The rider's toe presses this brake pedal, and it pushes a rod rearward to the master cylinder. Datum: the centre of the hub's inboard face, with the pedal's own level line pointing forward.

- Turns on two bought bushes, pressed in from each end: 25 mm outside, 15 mm long, with 32 x 1.5 mm flanges and a 1.5 mm bend under each flange. The space for hub and flanges is 50.3 mm, with 0.3 mm of float.
- Toe surface centred 189 mm ahead, 28 mm up and 73 mm outboard, leaning 12° back; at least 45 x 30 mm, with grip when wet.
- The rod's ball joint bolts on with an M8 screw that enters 14 mm. Its seat is 14.5 mm inboard, 37 mm below and 2 mm behind, and takes an 18 mm spacer. The rod pushes 10 mm further inboard.
- A fixed boss, 42 mm across, fills the space inboard of the hub.
- The bracket that carries this boss is also the upper stop: when the pedal is lifted 8.8° from rest, the front of the crank meets it beside the rod's seat.
- Loads: 700 N on the tread, 4.3 kN from the rod.
- Rain and salt; no welding. 4,000 a year.

Hub, arm, crank and tread must be one piece, and light. I forge it in 6061-T6: a solid block would weigh over 6 kg. The die closes vertically, so flanks have draft and the tread's 20 grip blocks taper by 25° to leave the die.

The hub is 50.3 - 0.3 - 3 = 47 mm long. Its bore has 1.7 mm chamfers, because the 1.5 mm bends would otherwise hold the flanges off the faces.

The arm is oval, about 36 mm deep near the hub and 21.5 mm at its slimmest. It bows outboard, then turns up into a 42 x 59 mm crowned tread.

The crank's toe reaches under the boss, with its top 27 mm below the axis. The rod's offset twists the lug: 4.3 kN x 34 mm = 146 N m on roughly 19 x 25 mm, about 75 MPa in shear, which the alloy carries. The toe is tapped M8, 16 mm deep, so that the screw cannot bottom.

Hub faces, bore and rod seat are milled. The rest is powder coated.

The part in build123d (millimetres):

```python
"""Pedal."""

from functools import cache
from math import cos, radians, sin, tan
from build123d import *
from build123d.topology import topo_explore_connected_faces

DRAFT, STOCK = 3, 1  # of the forgings
PITCH, TAP_DRILL = {4: 0.7, 5: 0.8, 6: 1, 8: 1.25}, {4: 3.3, 5: 4.2, 8: 6.8}  # metric coarse
BUSH_D = 25
BUSH_LEAD = 1.7
HUB_L, HUB_D, HUB_END_D, HUB_EDGE = 47, 38, 33.5, 2.5
ARM = [  # x, y and z of the middle, width, depth
    (0, -17, 0, 29, 33), (20, -18, -0.5, 31, 35), (45, -21.5, -3, 30, 36), (70, -28, -6, 27, 34), (95, -35.5, -9, 24.5, 32), (120, -43.5, -11, 22, 29), (145, -49.5, -9, 18, 25)]
NECK = [  # the same where the arm turns up into the tread, then the section's tilt, its fullness (2 is an ellipse, 10 nearly square) and its flanks' draft
    (158, -51.2, -6.2, 15.5, 22.5, 9, 2.4, 4), (168.5, -51.8, -2.1, 14, 21.5, 32, 3.3, 8), (177.2, -52, 3.8, 13.8, 24, 59, 5, 8),
    (184.3, -52.2, 12.2, 14.8, 29.5, 84, 9, 5), (188.7, -52.4, 21.7, 17, 36, 102, 10, 2)]
ARM_BLEND, NECK_BLEND, LUG_BLEND = 8, 3, 3
TREAD_AT, TREAD_TILT = (191, -72.5, 20), 12  # the middle of its underside
TREAD_L, TREAD_W, TREAD_T, TREAD_CROWN, TREAD_EDGE = 42, 59, 6, 2.5, 1.8
BLOCK_ROWS, BLOCK_COLUMNS, BLOCK_PITCH_X, BLOCK_PITCH_Y, BLOCK_Y = 5, 4, 7, 13.8, 1.2
BLOCK_L, BLOCK_W, BLOCK_H, BLOCK_EDGE, BLOCK_BLEND = 11.5, 5.6, 1.4, 0.8, 1
CRANK_R, CRANK_ANGLE = 37, 3  # 5 to 1, and nearly square to the rod
LUG_REAR, LUG_FRONT, LUG_W, LUG_H, LUG_EDGE, LUG_STOCK = -17, 10.5, 17, 34.5, 4, 2
TOE_L, TOE_TOP, TOE_BOTTOM, TOE_BLEND, TOE_EDGE = 14.5, -27, -55, 8, 0.6  # the toe reaches under the boss, seats the rod end, and meets the bracket when the pedal is lifted
TOE_BEVEL = Plane((-6.5, TOE_L, TOE_TOP), z_dir=(-1, 1.3, 1))  # across its upper rear corner
HUB_FACE_Z, HUB_FACE_R = -22, 2  # the hub's inboard face is milled down to here, to clear the boss
EYE_SCREW_D = 8
EYE_SCREW_TAP = 16
CRANK_AT = (-CRANK_R * sin(radians(CRANK_ANGLE)), -CRANK_R * cos(radians(CRANK_ANGLE)))
TREAD = Pos(TREAD_AT) * Rot(0, -TREAD_TILT, 0)
UP = (Align.CENTER, Align.CENTER, Align.MIN)
DOWN = (Align.CENTER, Align.CENTER, Align.MAX)


def slope(degrees):
    return tan(radians(degrees))


def side(y):
    """The XZ plane at y; its normal points outboard."""
    return Plane.XZ.offset(-y)


def outline(*corners):
    """A face through corners (u, v), or (u, v, radius) where they are rounded."""
    with BuildSketch(mode=Mode.PRIVATE) as shape:
        with BuildLine():
            Polyline([c[:2] for c in corners], close=True)
        make_face()
        for u, v, radius in (c for c in corners if len(c) == 3):
            fillet(shape.vertices().sort_by_distance((u, v, 0))[0], radius)
    return shape.face()


def oval(width, depth, fullness, draft):
    """A section of the pedal's arm: a superellipse whose flanks lean by draft. Unequal end tangents keep its seam at the bottom of a loft."""
    turns = [radians(a) for a in range(-90, 271, 15)]
    unit = [Vector(cos(t), sin(t)) / (abs(cos(t)) ** fullness + abs(sin(t)) ** fullness) ** (1 / fullness) for t in turns]
    points = [(p.X * (width + p.Y * depth * slope(draft)) / 2, p.Y * depth / 2) for p in unit]
    return Face(Wire(Edge.make_spline(points, [(width / 2, 0), (width / 2 + 0.01, 0)], parameters=turns, scale=False)))


def drill_depth(d, depth):
    return depth + 1.6 * PITCH[d]


def tapped(d, depth):
    """A blind tapped hole down from the origin, with its deeper tap drill."""
    with BuildPart(mode=Mode.PRIVATE) as hole:
        Cylinder(d / 2, depth, align=DOWN)
        Cylinder(TAP_DRILL[d] / 2, drill_depth(d, depth), align=DOWN)
    return hole.part


def creases(part):
    """The edges at which two faces meet at more than 20 degrees."""
    pairs = [(e, [Face(f).normal_at(e @ 0.5) for f in topo_explore_connected_faces(e, part)]) for e in part.edges()]
    return ShapeList(e for e, normals in pairs if normals[0].get_angle(normals[-1]) > 20)


def tread():
    """The crowned tread with its blocks."""
    x, y, top = TREAD_L / 2, TREAD_W / 2, TREAD_T + TREAD_CROWN
    back, lean = slope(TREAD_TILT + DRAFT), slope(DRAFT)  # the rear face leans to leave the die
    with BuildPart(mode=Mode.PRIVATE) as head:
        with BuildSketch(Plane.XZ):
            with BuildLine():
                crown = ThreePointArc((-x + back * TREAD_T, TREAD_T), (0, top), (x - lean * TREAD_T, TREAD_T))
                Polyline(crown @ 1, (x, 0), (-x, 0), crown @ 0)
            make_face()
        extrude(amount=TREAD_W, both=True)
        with BuildSketch(Plane.YZ):
            Trapezoid(TREAD_W, 2 * top, 90 - DRAFT, align=(Align.CENTER, Align.MIN))
        extrude(amount=TREAD_L, both=True, mode=Mode.INTERSECT)
        fillet(head.edges(), TREAD_EDGE)
        with BuildPart(mode=Mode.PRIVATE) as block:
            with BuildSketch(Plane.XY.offset(crown.radius - 0.4)):
                RectangleRounded(BLOCK_W, BLOCK_L, 2.2)
            extrude(amount=BLOCK_H + 0.4, taper=25)
            fillet(block.faces().sort_by(Axis.Z)[-1].edges(), BLOCK_EDGE)
        turns = [(row - (BLOCK_ROWS - 1) / 2) * BLOCK_PITCH_X / radians(crown.radius) for row in range(BLOCK_ROWS)]
        with Locations([Pos(crown.arc_center.X, BLOCK_Y, crown.arc_center.Y) * Rot(0, turn, 0) for turn in turns]), GridLocations(0, BLOCK_PITCH_Y, 1, BLOCK_COLUMNS):
            add(block.part)
        fillet(creases(head.part), BLOCK_BLEND)
    return head.part


def lug():
    """The crank under the hub, before the die shapes its inboard side."""
    lean = slope(DRAFT)
    with BuildPart(mode=Mode.PRIVATE) as crank:
        with BuildSketch(Plane.YZ):
            add(outline((TOE_L + STOCK - lean * TOE_BOTTOM, 0), (TOE_L + STOCK, TOE_BOTTOM, LUG_EDGE + 1), (-LUG_W, -LUG_H, 8), (-LUG_W - 6, 0)))
        extrude(amount=HUB_D, both=True)
        with BuildSketch(Plane.XZ):
            add(outline((LUG_REAR, 0), (LUG_REAR - lean * TOE_BOTTOM, TOE_BOTTOM), (LUG_FRONT + lean * TOE_BOTTOM, TOE_BOTTOM), (LUG_FRONT, 0)))
        extrude(amount=HUB_L, both=True, mode=Mode.INTERSECT)
        fillet([e for e in creases(crank.part) if e.center().Z < -1], LUG_EDGE)
    return crank.part


def inboard_side(drop):
    """What the upper die takes up beside the hub and over the toe, its floor lowered by drop."""
    lean, floor = slope(DRAFT), TOE_TOP - drop
    return outline((LUG_STOCK - lean * HUB_L, HUB_L), (LUG_STOCK - lean * floor, floor, TOE_BLEND + drop), (HUB_L, floor), (HUB_L, HUB_L))


@cache
def pedal_forging():
    with BuildPart() as forging:
        for x, y, z, width, depth, tilt, fullness, draft in [(*row, 0, 2, 0) for row in ARM] + NECK:
            with BuildSketch(Pos(x, y, z) * Rot(0, -tilt, 0) * Location(Plane.YZ)):
                add(oval(width, depth, fullness, draft))
        loft()
        add(TREAD * tread())
        fillet([e for e in creases(forging.part) if (TREAD.inverse() * e).center().Z < TREAD_EDGE and e.center().X > HUB_D], NECK_BLEND)
        with BuildSketch():
            flare = (HUB_D - HUB_END_D) / 2 / HUB_L
            add(outline((0, HUB_D), (HUB_D / 2 + flare * HUB_D, HUB_D), (HUB_END_D / 2, -HUB_L - STOCK, HUB_EDGE), (0, -HUB_L - STOCK - 1.5)))
        revolve(axis=Axis.Y)
        fillet([e for e in forging.edges().filter_by(GeomType.BSPLINE) if e.bounding_box().max.X < HUB_D], ARM_BLEND)
        add(lug())
        fillet([e for e in creases(forging.part) if e.center().X < HUB_D and e.center().Y < TOE_L + 6], LUG_BLEND)
        with BuildSketch(Plane.YZ):
            add(inboard_side(0))
        extrude(amount=HUB_D, both=True, mode=Mode.SUBTRACT)
        with Locations(TOE_BEVEL):
            Cylinder(TOE_L, TOE_L, align=UP, mode=Mode.SUBTRACT)
        fillet([e for e in creases(forging.part) if e.center().X < HUB_D], TOE_EDGE)
    return forging.part


with BuildPart() as pedal:
    add(pedal_forging())
    split(bisect_by=side(TOE_L))
    with BuildSketch(Plane.YZ):
        add(outline((0, HUB_D), (0, HUB_FACE_Z, HUB_FACE_R), (HUB_L, HUB_FACE_Z), (HUB_L, HUB_D)))
    extrude(amount=HUB_D, both=True, mode=Mode.SUBTRACT)
    with Locations(side(-HUB_L)):
        Cylinder(HUB_D / 2, HUB_L, align=UP, mode=Mode.SUBTRACT)
    with Locations(side(-HUB_L), -side(0)):
        CounterSinkHole(BUSH_D / 2, BUSH_D / 2 + BUSH_LEAD, HUB_L, 90)
    with Locations(side(TOE_L) * Pos(CRANK_AT) * Rot(180, 0, 0)):
        add(tapped(EYE_SCREW_D, EYE_SCREW_TAP), mode=Mode.SUBTRACT)

result = pedal.part
```
